- Closes the rear of a transport robot's welded steel frame. Heights are from the floor, widths from the centre line.
- Side walls: 6 mm thick, inner faces at ±66, each with two 30 mm high tenons centred at 110 and 175.
- Battery, 128 wide, with charge sockets that stand 1 mm out of one side, stands at 66 to 196 and slides out rearward; two M4 screws at ±48, height 50, hold it.
- Rear caster pads: top faces at 90, reaching from 72 to 180 on each side, also welded to the walls. Casters centred at ±146, 380 N static each. On each pad a 4 mm gusset at ±146, welded to this part up to height 140.
- Scanner bracket: M4 at ±80 and 4 mm dowels at ±91, height 130.
- Foot guards: M4 at ±76, heights 42 and 78.
- Light board behind, bowed to a 360 mm radius, on three M3 posts standing at height 217: one on the centre line, 41 behind the plate's rear face, and two at ±118.7, 20.1 behind it.
- Cable trims for 64 x 32 openings at ±148, height 184.
- Stay 28 above the floor. 40 a year.

Most of this part is holes in one plane, plus a seat for the light board, so I cut it by laser from 4 mm S235 and bend one flange. The battery needs a way out: the opening is 132 x 134 mm, which leaves 2 mm each side, 1 mm at the charge sockets, and 3 mm above. The bracket and guard screws stand outside it, in solid plate.

Below 90 mm the plate is only 194 mm wide. Above that, wings spread it to 380 mm, and their lower edges stand on the caster pads. The walls' tenons enter notches in the sides of the battery opening, with 0.2 mm of play in height and 0.1 mm outside each wall, so the plate places itself for welding.

The top flange is 300 mm wide, lies at 217 mm and is trimmed to a bow that follows the light board. Threads are tapped and dowel holes reamed after welding, because weld heat would move them. The guard holes begin only 2 mm outside the walls, where a 3 mm fillet would run into them: leave the fillet out for 10 mm above and below each. Powder coat follows, with the threads and dowel holes masked.

The part in FreeCAD (millimetres):

```python
"""Rear bulkhead."""

import math
import FreeCAD as App
import Part
from FreeCAD import Vector

LENGTH = 700
RIM = 270
BOW_R = 400
BOW_X = BOW_R - LENGTH / 2
BAY_T = 6
PLATE = 4
BEND_R = 4
SLOT_PLAY = 0.2
BAY_X, BAY_Y, FRAME_BOTTOM, FRAME_TOP = 252, 66, 30, 217
FLOOR_Z = 66
WALL_TENONS = (110, 175)
TENON = 30
WING_Y, KEEL_Y, LEDGE_Y, LEDGE_R = 190, 97, 150, 363
WAY_L, WAY_H, WAY_Y, WAY_Z = 64, 32, 148, 184
BRACKET_SCREW = (80, 130)
BRACKET_DOWEL_Y = 91
WALL_Y = BAY_Y + BAY_T
END_X = BAY_X + PLATE
CASTER_H = 82
PAD_T = 8
GUARD_Z = 60
GUARD_FOOT = 28
GUARD_PITCH = 36
LIGHT_SCREW_R = 347
LIGHT_SCREW_ANGLE = 20
BATTERY_H = 130
BATTERY_SCREW = (48, 50)
SIDES = (1, -1)


def polar(radius, angle):
    return radius * math.cos(math.radians(angle)), radius * math.sin(math.radians(angle))


def grid(along, across, at=(0, 0)):
    """The corners of a rectangle; two points if one side is 0."""
    return list(dict.fromkeys((at[0] + i * along / 2, at[1] + j * across / 2) for i in SIDES for j in SIDES))


def on_bow(radius, angle):
    x, y = polar(radius, 180 - angle)
    return BOW_X + x, y


def discs(points, d):
    """Round pins through the upright plate, at points in y and z."""
    return [Part.makeCylinder(d / 2, PLATE, Vector(-END_X, y, z), Vector(1, 0, 0)) for y, z in points]


def panes(points, length, width, radius=0):
    """Blocks as thick as the upright plate, centred at points in y and z."""
    blocks = []
    for y, z in points:
        block = Part.makeBox(PLATE, length, width, Vector(-END_X, y - length / 2, z - width / 2))
        if radius:
            block = block.makeFillet(radius, [e for e in block.Edges if e.BoundBox.XLength > PLATE / 2])
        blocks.append(block)
    return blocks


LIGHT_SCREWS = [on_bow(LIGHT_SCREW_R, k * LIGHT_SCREW_ANGLE) for k in (-1, 0, 1)]
GUARD_SCREWS = [p for s in SIDES for p in grid(0, GUARD_PITCH, (s * (KEEL_Y - GUARD_FOOT + 7), GUARD_Z))]
BRACKET_SCREWS, BRACKET_DOWELS = [grid(2 * y, 0, (0, BRACKET_SCREW[1])) for y in (BRACKET_SCREW[0], BRACKET_DOWEL_Y)]
BATTERY_SCREWS = grid(2 * BATTERY_SCREW[0], 0, (0, BATTERY_SCREW[1]))
CABLE_WAYS = grid(2 * WAY_Y, 0, (0, WAY_Z))

t = PLATE
wing = CASTER_H + PAD_T
top = FRAME_TOP - t - BEND_R - 2

keel_plate = panes([(0, (FRAME_BOTTOM + top) / 2)], 2 * KEEL_Y, top - FRAME_BOTTOM, 3)[0]
wing_plate = panes([(0, (wing + top) / 2)], 2 * WING_Y, top - wing, 3)[0]

# the ledge for the light board follows the bow
bend_x, bend_z = -END_X - BEND_R, FRAME_TOP - t - BEND_R


def at(x, z):
    return Vector(x, -LEDGE_Y, z)


def on_bend(radius, angle):
    x, z = polar(radius, angle)
    return at(bend_x + x, bend_z + z)


outer, inner = BEND_R + t, BEND_R
section = Part.Wire([
    Part.LineSegment(at(-BAY_X, top), at(-BAY_X, bend_z)).toShape(),
    Part.Arc(at(-BAY_X, bend_z), on_bend(outer, 45), at(bend_x, FRAME_TOP)).toShape(),
    Part.LineSegment(at(bend_x, FRAME_TOP), at(-LENGTH / 2, FRAME_TOP)).toShape(),
    Part.LineSegment(at(-LENGTH / 2, FRAME_TOP), at(-LENGTH / 2, FRAME_TOP - t)).toShape(),
    Part.LineSegment(at(-LENGTH / 2, FRAME_TOP - t), at(bend_x, FRAME_TOP - t)).toShape(),
    Part.Arc(at(bend_x, FRAME_TOP - t), on_bend(inner, 45), at(-END_X, bend_z)).toShape(),
    Part.LineSegment(at(-END_X, bend_z), at(-END_X, top)).toShape(),
    Part.LineSegment(at(-END_X, top), at(-BAY_X, top)).toShape(),
])
ledge = Part.Face(section).extrude(Vector(0, 2 * LEDGE_Y, 0))
ledge = ledge.common(Part.makeCylinder(LEDGE_R, RIM, Vector(BOW_X, 0, 0)))

plate = keel_plate.multiFuse([wing_plate, ledge]).removeSplitter()

cuts = panes([(0, FLOOR_Z + BATTERY_H / 2 + 1)], 2 * BAY_Y, BATTERY_H + 4)  # the battery slides out here
cuts += discs(BATTERY_SCREWS, 4)
cuts += panes([(s * (WALL_Y - BAY_T / 2), z) for s in SIDES for z in WALL_TENONS], BAY_T + SLOT_PLAY, TENON + SLOT_PLAY)
cuts += panes(CABLE_WAYS, WAY_L, WAY_H, 8)
cuts += discs(GUARD_SCREWS + BRACKET_SCREWS + BRACKET_DOWELS, 4)
cuts += [Part.makeCylinder(3 / 2, t, Vector(x, y, FRAME_TOP - t)) for x, y in LIGHT_SCREWS]
for tool in cuts:
    plate = plate.cut(tool)

result = plate.removeSplitter()
Part.show(result)
```
